- Joins a welding cell's swing beam to the steel drive plate that turns it.
- Datum: the swing axis. The plate's top and the beam's underside are 60 mm apart and must be parallel.
- Both have a 120 mm hole on the axis, through which cables hang and twist.
- The beam comes off for service. It has holes for four M16 screws at x ±50, y ±100 mm, which reach 24 mm into this part, and for two 12 mm dowels at x ±115, which reach 25 mm into this part.
- The drive plate's side is never parted.
- Load: 7 kN of weight, and 3.9 kN m of torque when the beam hits its end stop at speed.
- 20 a year.

A thick ring suits a joint with cables in its middle. It is turned from hollow bar in S235, which welds straight to the drive plate.

The outside is 280 mm and the bore 180. The M16 threads lie 112 mm from the axis, so 20 mm of steel stays outside them and 14 mm inside. The bore also keeps well clear of the cables.

Four M16 screws at 90 kN each hold 4 x 90 x 0.15 x 0.112 = 6.0 kN m by friction, against the 3.9 kN m of a hard stop. The screws reach 24 mm in, 1.5 times their diameter. The steel is soft, but 90 kN puts only about 90 MPa of shear on its threads, and it yields at some 125. The threads are 32 mm deep, so the screws don't bottom. A 6.6 mm hole runs on below each.

Welding would tilt a finished face. So the ring starts 63 mm high, and its top is faced to 60 after welding, then tapped, and reamed for the dowels. That face stays free of paint.

The part in FreeCAD (millimetres):

```python
"""Beam hub."""

import math
import FreeCAD as App
import Part
from FreeCAD import Vector

X, Z = Vector(1, 0, 0), Vector(0, 0, 1)
PITCH = {3: 0.5, 4: 0.7, 5: 0.8, 6: 1, 8: 1.25, 10: 1.5, 12: 1.75, 16: 2, 20: 2.5, 22: 1.5}
CLEAR = {3: 3.4, 4: 4.5, 5: 5.5, 6: 6.6, 8: 9, 10: 11, 12: 13.5, 16: 17.5, 20: 22}  # ISO 273, medium
DRIVEN = 0.02


def corners_of(wide, long):
    return [Vector(u * wide / 2, v * long / 2, 0) for u in (-1, 1) for v in (-1, 1)]


def moved(points, shift):
    return [p + shift for p in points]


def holes(points, d, depth):
    return [Part.makeCylinder(d / 2, depth, p, -Z) for p in points]


def drilled(points, d, depth):
    """Blind holes with the drill's 118 degree point below the full diameter."""
    tip = d / 2 / math.tan(math.radians(59))
    return [hole.fuse(Part.makeCone(d / 2, 0, tip, p - Z * depth, -Z))
            for p, hole in zip(points, holes(points, d, depth))]


def tapped(points, m, depth):
    pitch = PITCH[m]
    return holes(points, m, depth) + drilled(points, m - pitch, depth + 2 * pitch + 0.5)


def doweled(points, dowel):
    """Takes half of each dowel, pressed in."""
    d, long = dowel
    depth = long / 2 + 0.5
    return holes(points, d - DRIVEN, depth) + drilled(points, d - 0.25, depth + 1)


DRIVE_TOP = 260
BEAM_LOW = 320
HUB_D, HUB_BORE, HUB_BOLTS = 280, 180, corners_of(100, 200)
HUB_HIGH, HUB_PINS, HUB_DOWEL = BEAM_LOW - DRIVE_TOP, [X * 115, X * -115], (12, 50)


def make_beam_hub():
    hub = Part.makeCylinder(HUB_D / 2, HUB_HIGH).cut(Part.makeCylinder(HUB_BORE / 2, HUB_HIGH))
    pins = moved(HUB_PINS, Z * HUB_HIGH)
    bolts = moved(HUB_BOLTS, Z * HUB_HIGH)
    cuts = doweled(pins, HUB_DOWEL)  # after welding
    cuts += holes(bolts, CLEAR[6], HUB_HIGH + 1)
    cuts += tapped(bolts, 16, 32)
    for cut in cuts:
        hub = hub.cut(cut)
    return hub.removeSplitter()


result = make_beam_hub()
Part.show(result)
```
